On top of a porcelain post, this bracket carries the upper terminal, the latch hood and the contact leaves of a 100 A outdoor fuse. Take the post's axis and the bracket's underside as datum; a 3 mm cushion lies beneath, over a cement pocket 32 mm wide at its mouth and 40 mm deep. An M12 stud stands on the axis and clamps a 24 mm washer. The hood, 31 mm wide inside, turns on a 5 mm pin 72.5 mm out and 9 mm up. The leaves, 26 mm wide, hang on an upright face 78.5 mm out, from two M4 screws 14 mm apart and 22 mm up, and press with 54 N. A return spring's leg bears 18 mm behind the pin and 5.1 mm below it. Forcing the hood open lifts the pin with 340 N and presses 240 N down 35 mm behind it. Volume: 20,000 a year.

It must conduct, resist weather and carry lugs, a yoke and a spigot in one piece, so I cast it in brass by lost wax and then drill and tap it.

A 20 mm square spigot, 24 mm long, goes into the cement and cannot turn when the nuts are tightened. The stud passes through it in a 13 mm hole. The arm is 6 mm thick and narrows to 30 mm, which leaves the hood 0.5 mm a side. Forcing the hood open bends it with about 12 N·m beneath the heel, some 60 MPa.

Two lugs 3.5 mm thick and 12 mm deep hold the pin. They carry the current too: 84 mm², and 47 mm² beside the pin holes, or 2.1 A/mm² there. A yoke 10 mm high joins them above the pin and takes the leaf screws. A channel 11 mm wide in the arm seats the spring's leg.

The model, in CadQuery:

```python
"""Upper bracket."""

from math import cos, radians, sin, tan
import cadquery as cq

POST_Z = 47
POST_L = 325
SPIGOT_W, SPIGOT_R, SPIGOT_L = 20, 3, 24
CUSHION_T = 3
BLEND, SMALL_BLEND = 1, 0.6  # corners of the castings
STUD_HOLE = 13
ARM_Z, ARM_T, ARM_W, ARM_TAPER, PAD_D = POST_Z + POST_L + CUSHION_T, 6, 30, 54, 44
PAD_BOSS, PAD_SLOPE, KNOB_D, KNOB_H = 3, 60, 8, 6
HOOD_X, PIN_RISE, LUG_BACK, LUG_T = 72.5, 3, 6, 3.5
YOKE_Z, YOKE_H, YOKE_R = 22, 10, 5  # joins the lugs above the pin and carries the upper leaves inside the hood's peak
HOOD_PIN = (5, 4, 8)
RUN_PLAY = 0.3
WIRE_D = 1.6
COIL_D = 8
SPRING_LEG = 18
LEG_DOWN, NEST_W, NEST_L = 1, 11, 27
NEST_Z = SPRING_LEG * sin(radians(LEG_DOWN)) + (COIL_D + WIRE_D) / 2 * cos(radians(LEG_DOWN))
STACK_FOOT, STACK_ROOT, STACK_SLANT = 5, -10, 25.5  # follows 4.2 at 54 N, more than a link can slacken or grow
LEAF_T = (0.6, 0.6, 0.7)
LEAF_R = 3.2
KNEE = 40
LEG = 14.5
SCREW_Y = 7
SCREW_D = 4
HINGE_X = 105
HINGE_Z = 26.5
LEAN, OFFSET = 10, 18
PIVOT = (-53.5, 318.5)
LAND_R = 27.5
CARRIER = (
    cq.Location((HINGE_X, 0, HINGE_Z))
    * cq.Location((0, 0, 0), (0, 1, 0), LEAN)
    * cq.Location((OFFSET, 0, 0))
)
ROCKER_AT = cq.Vector((CARRIER * cq.Location((PIVOT[0], 0, PIVOT[1]))).toTuple()[0])


def polar(length, angle):
    return cq.Vector(length * cos(radians(angle)), length * sin(radians(angle)))


def crown():
    """The centre of the contact's crown, from its screws."""
    bend = LEAF_R + LEAF_T[0] / 2
    end, heading = cq.Vector(STACK_FOOT, LEAF_T[0] / 2), 0
    for turn, straight in ((STACK_ROOT, STACK_SLANT), (-KNEE, LEG)):
        centre = end - polar(bend, heading + 90)
        heading += turn
        end = centre + polar(bend, heading + 90) + polar(straight, heading)
    return end + polar(bend, heading + 90)


STACK_T, CROWN_R = sum(LEAF_T), LEAF_R + LEAF_T[0]
CROWN_Z = ARM_Z + YOKE_Z - crown().x - ROCKER_AT.z
ARM_L = ROCKER_AT.x - ((LAND_R + CROWN_R) ** 2 - CROWN_Z ** 2) ** 0.5 + crown().y - STACK_T
machined = True

pin, back = (HOOD_X, ARM_T + PIN_RISE), HOOD_X - LUG_BACK
flank = polar(PAD_D / 2, 80)

part = (
    cq.Workplane("XY")
    .moveTo(flank.x, -flank.y)
    .lineTo(ARM_TAPER, -ARM_W / 2)
    .lineTo(ARM_L, -ARM_W / 2)
    .lineTo(ARM_L, ARM_W / 2)
    .lineTo(ARM_TAPER, ARM_W / 2)
    .lineTo(flank.x, flank.y)
    .threePointArc((-PAD_D / 2, 0), (flank.x, -flank.y))
    .close()
    .extrude(ARM_T)
)
boss = cq.Solid.makeCone(
    PAD_D / 2 - BLEND,
    PAD_D / 2 - BLEND - PAD_BOSS * tan(radians(PAD_SLOPE)),
    PAD_BOSS,
    pnt=cq.Vector(0, 0, ARM_T),
)

# lugs and yoke
opening = (
    cq.Workplane("XY", origin=(back, 0, ARM_T))
    .box(ARM_L - back, ARM_W - 2 * LUG_T, YOKE_Z - YOKE_H / 2 - ARM_T, centered=(False, True, False))
    .edges("|X")
    .fillet(BLEND)
)
arch = (
    cq.Workplane("XY", origin=(back, 0, 0))
    .box(ARM_L - back, ARM_W, YOKE_Z + YOKE_H / 2, centered=(False, True, False))
    .edges("|X and >Z")
    .fillet(YOKE_R)
    .cut(opening)
)

# for the spring
nest = (
    cq.Workplane("XY", origin=(ARM_L - NEST_L, 0, pin[1] - NEST_Z))
    .box(2 * NEST_L, NEST_W, ARM_T, centered=(False, True, False))
    .edges()
    .fillet(SMALL_BLEND)
)

knob = (
    cq.Workplane("XY", origin=(HOOD_X, 0, 0))
    .circle(KNOB_D / 2)
    .extrude(-KNOB_H)
    .edges("<Z")
    .fillet(KNOB_H / 2)
)
spigot = (
    cq.Workplane("XY", origin=(0, 0, -SPIGOT_L))
    .box(SPIGOT_W, SPIGOT_W, SPIGOT_L, centered=(True, True, False))
    .edges("|Z")
    .fillet(SPIGOT_R)
)

part = part.union(boss).union(arch).cut(nest).union(knob).union(spigot)
part = part.edges(
    cq.selectors.NearestToPointSelector((SPIGOT_W / 2, 0, 0))
    + cq.selectors.NearestToPointSelector((HOOD_X, 0, 0))
).fillet(SMALL_BLEND)
part = part.cut(
    cq.Workplane("XY", origin=(0, 0, -SPIGOT_L))
    .circle(STUD_HOLE / 2)
    .extrude(SPIGOT_L + ARM_T + PAD_BOSS)
)

if machined:
    screws = (
        cq.Workplane("YZ", origin=(back, 0, 0))
        .pushPoints([(-SCREW_Y, YOKE_Z), (SCREW_Y, YOKE_Z)])
        .circle(SCREW_D / 2)
        .extrude(ARM_L - back)
    )
    pin_hole = (
        cq.Workplane("XZ")
        .moveTo(*pin)
        .circle((HOOD_PIN[0] + RUN_PLAY) / 2)
        .extrude(ARM_W / 2, both=True)
    )
    part = part.cut(screws).cut(pin_hole)

result = part
```
